- Fixed half of the folding joint in a drone's rotor arm; 600 a year.
- Datum: pivot axis z crossing the arm's centre line x (outward). The arm folds toward +y by at least 100°.
- Inboard: a 30 mm tube, ending at x = −27.
- Swinging half: 38 mm high over its thrust flanges. Its round outer socket is 36 mm in diameter from x = 9. Its tail has a flat at y = −12.
- Two separate 6 mm pivots with M8 × 1 threads enter from above and below. Between them, three motor leads need a 25 mm way.
- An M6 thumb screw presses the tail at x = −12. An M8 × 1 index plunger enters from above at x = −11.5.
- Rotor: 73 N upward at x = 418, and up to 11.6 N m trying to fold the arm.
- Outdoors, light rain.

Lift bends the joint by 73 N × 418 mm = 30.5 N m. Bushes about 32 mm apart turn that into 950 N on each pivot, so the pivots sit as far apart as the swinging half allows, with open space between them for the leads.

I mill the fork from a 7075-T6 block, for its strong threads. The gap is 38.2 mm, 0.1 mm clear on each side. The cheeks are 4.9 mm thick, and 14 mm bosses lengthen the pivot threads to 9.9 mm. Both threads are tapped in line, or the arm would bind.

A 5 mm wall closes the −y side. Its pad at x = 21 to 30 stops the spread arm, and the thumb screw, in a boss with 8 mm of thread, forces the arm onto it. The other side is open, so the arm swings 106° until its socket meets the fork's corner.

The tube sits 47 mm deep in a 30.1 mm bore, which leaves room for adhesive. Two opposed M3 screws hold its angle during curing and back up the bond.

CAD program (CadQuery, mm):

```python
"""Hinge fork."""

import cadquery as cq

TUBE_D = 30
BOND = 0.1  # play for adhesive, on the diameter
SOCKET_D = 36
FORK_START, FORK_SEAT, FORK_BACK, FORK_FACE, FORK_END = -74, -27, -30, -24, 30
FORK_GAP, FORK_CHEEK, FORK_HALF, FORK_WALL, FORK_SIDE, FORK_BOSS, FORK_ROUND, BOSS_D = 19.1, 24, 29, -22.5, -27.5, -30.5, 8, 14
FORK_PIN = -35
LEAD_WAY = 25
PIVOT_THREAD = 8
LOCK_X = -12
CATCH_X = -11.5
CATCH_THREAD = 8


def flank_corner(edge):
    x, z = round(edge.Center().x, 3), round(abs(edge.Center().z), 3)
    return x in (-25, 15) or (x, z) == (9, 19)


side = SOCKET_D / 2
half = [(FORK_BACK, 19), (-25, FORK_CHEEK), (9, FORK_CHEEK), (9, 19), (15, 8), (FORK_END, 8)]
fork = (
    cq.Workplane("XZ", origin=(0, side, 0))
    .polyline(half + [(x, -z) for x, z in half[::-1]])
    .close()
    .extrude(side - FORK_SIDE)
    .edges("|Y")
    .filter(flank_corner)
    .fillet(8)
    .edges("|Y and >X")
    .fillet(3)
)

# the gap between the cheeks
gap = (
    cq.Workplane("XZ", origin=(FORK_FACE + 40, side, 0))
    .rect(80, 2 * FORK_GAP)
    .extrude(side - FORK_WALL)
    .edges("|Y")
    .fillet(6.2)
)
fork = fork.cut(gap)

# the cheeks narrow round the pivots
narrowing = (
    cq.Workplane("XY")
    .polyline([(-20, side + 1), (-20, side), (9, 6), (12, 6), (12, side + 1)])
    .close()
    .extrude(FORK_HALF, both=True)
)
fork = fork.cut(narrowing)

rounding = (
    cq.Workplane("YZ", origin=(0, FORK_SIDE + 40, 0))
    .rect(80, 2 * FORK_CHEEK + 0.02)
    .extrude(40, both=True)
    .edges("|X")
    .fillet(FORK_ROUND)
)
fork = fork.intersect(rounding)

# bosses for both pivots and the catch
fork = fork.union(
    cq.Workplane("XY", origin=(CATCH_X / 2, 0, FORK_CHEEK))
    .slot2D(BOSS_D - CATCH_X, BOSS_D)
    .extrude(FORK_HALF - FORK_CHEEK)
)
fork = fork.union(
    cq.Workplane("XY", origin=(0, 0, -FORK_HALF))
    .circle(BOSS_D / 2)
    .extrude(FORK_HALF - FORK_CHEEK)
)

# the spread arm closes against this pad
pad = (
    cq.Workplane("XZ", origin=(FORK_END - 4.5, -side, 0))
    .rect(9, 16)
    .extrude(-side - FORK_WALL)
    .edges("|Y")
    .fillet(3)
)
fork = fork.union(pad)

fork = fork.union(
    cq.Workplane("XZ", origin=(LOCK_X, FORK_SIDE, 0))
    .circle(BOSS_D / 2)
    .extrude(FORK_SIDE - FORK_BOSS)
)

mouth_end = cq.Workplane("YZ", origin=(FORK_START, 0, 0))
fork = (
    fork.union(mouth_end.circle(side).extrude(FORK_BACK - FORK_START))
    .cut(mouth_end.circle((TUBE_D + BOND) / 2).extrude(FORK_SEAT - FORK_START))
    .cut(mouth_end.circle(LEAD_WAY / 2).extrude(FORK_FACE - FORK_START + 1))
    .faces("<X")
    .edges(cq.selectors.RadiusNthSelector(0))
    .chamfer(0.5)
)

fork = (
    fork.cut(cq.Workplane("XY").circle(PIVOT_THREAD / 2).extrude(FORK_HALF, both=True))
    .cut(cq.Workplane("XY").center(CATCH_X, 0).circle(CATCH_THREAD / 2).extrude(FORK_HALF))
    .cut(cq.Workplane("XZ", origin=(LOCK_X, FORK_WALL, 0)).circle(6 / 2).extrude(10))
    .cut(cq.Workplane("XY").center(FORK_PIN, 0).circle(3 / 2).extrude(side + 1, both=True))
)

result = fork
```
